The operator's side of a bottle accumulation table stands on two legs of this kind; mirrored ones stand opposite.

- Datum: the leg's upright corner line, on its outer face.
- Table: underside 700 mm above the floor. Its edge is a 50 mm wide steel flange that starts 10 mm outboard of the datum.
- Foot: a steel pad with an M16 levelling screw. The pad's top is 150 mm up; the screw's axis is 180 mm along the table from the datum and 40 mm inboard.
- A 40 mm square tie to the opposite leg meets the inner face, centred on the foot's axis, 200 mm up.
- A lengthwise stretcher is screwed to the outer face with two M8 screws, 60 mm along, 247 and 303 mm up.
- Load: about 3.5 kN down, plus pushes from any side.

The load alone would need very little steel: 3.5 kN on the narrow end's 1300 mm² is under 3 MPa. The foot's axis is about 105 mm along and 20 mm inboard of that section's centroid, and the bending this causes brings the web's free edge to about 14 MPa, still far below the 235 MPa at which S235 yields. What matters is that the table doesn't rock, so the leg is a wide angle of thin sheet.

It is cut by laser from 4 mm S235 and bent once, with a 5 mm inside radius. The outer web is 400 mm wide at the top, which gives a long weld under the table's flange and resists lengthwise pushes. It tapers to 220 mm at the foot, where only the pad has to be carried. The second side reaches 110 mm inboard and stiffens the leg across the table.

The foot's axis lies inside the angle, 40 mm from the web's free edge. The leg is 550 mm high, from the pad to the table.

Four millimetres is too thin for an M8 thread, so the two stretcher holes are 11 mm, for rivet nuts.

CAD program (CadQuery, mm):

```python
"""Near leg, on the operator's side, drawn lying on its outer face.

Up is +x: the top, 700 mm above the floor, lies at x = 0, and the foot at x = -550.
The datum line is y = 0, z = 0; the web runs along the table toward -y, and +z is inboard.
"""

import cadquery as cq

RIVET_HOLE = {5: 7, 6: 9, 8: 11, 10: 13}  # a wall thinner than its screw gets a rivet nut

TABLE_Z = (700, 965)
TABLE_T = 4
LEG_X = (3330, 6720)
LEG_W = (220, 400)
LEG_DEEP = 110
LEG_Z = 150
STRETCHER_Z = 275
STRETCHER_X = (3270, 6660)

high, (narrow, wide) = TABLE_Z[0] - LEG_Z, LEG_W
bend = 5 + TABLE_T  # outer radius of the bend

leg = (
    cq.Workplane("YZ")
    .moveTo(-wide, 0)
    .lineTo(-bend, 0)
    .tangentArcPoint((0, bend), relative=False)
    .lineTo(0, LEG_DEEP)
    .lineTo(-TABLE_T, LEG_DEEP)
    .lineTo(-TABLE_T, bend)
    .tangentArcPoint((-bend, TABLE_T), relative=False)
    .lineTo(-wide, TABLE_T)
    .close()
    .extrude(-high)
)

taper = (
    cq.Workplane("XY")
    .polyline([(0, -wide), (-high, -narrow), (-high, -wide)])
    .close()
    .extrude(TABLE_T)
)

holes = (
    cq.Workplane("XY")
    .pushPoints([(-(TABLE_Z[0] - STRETCHER_Z + z), STRETCHER_X[0] - LEG_X[0]) for z in (-28, 28)])
    .circle(RIVET_HOLE[8] / 2)
    .extrude(TABLE_T)
)

result = leg.cut(taper).cut(holes)
```
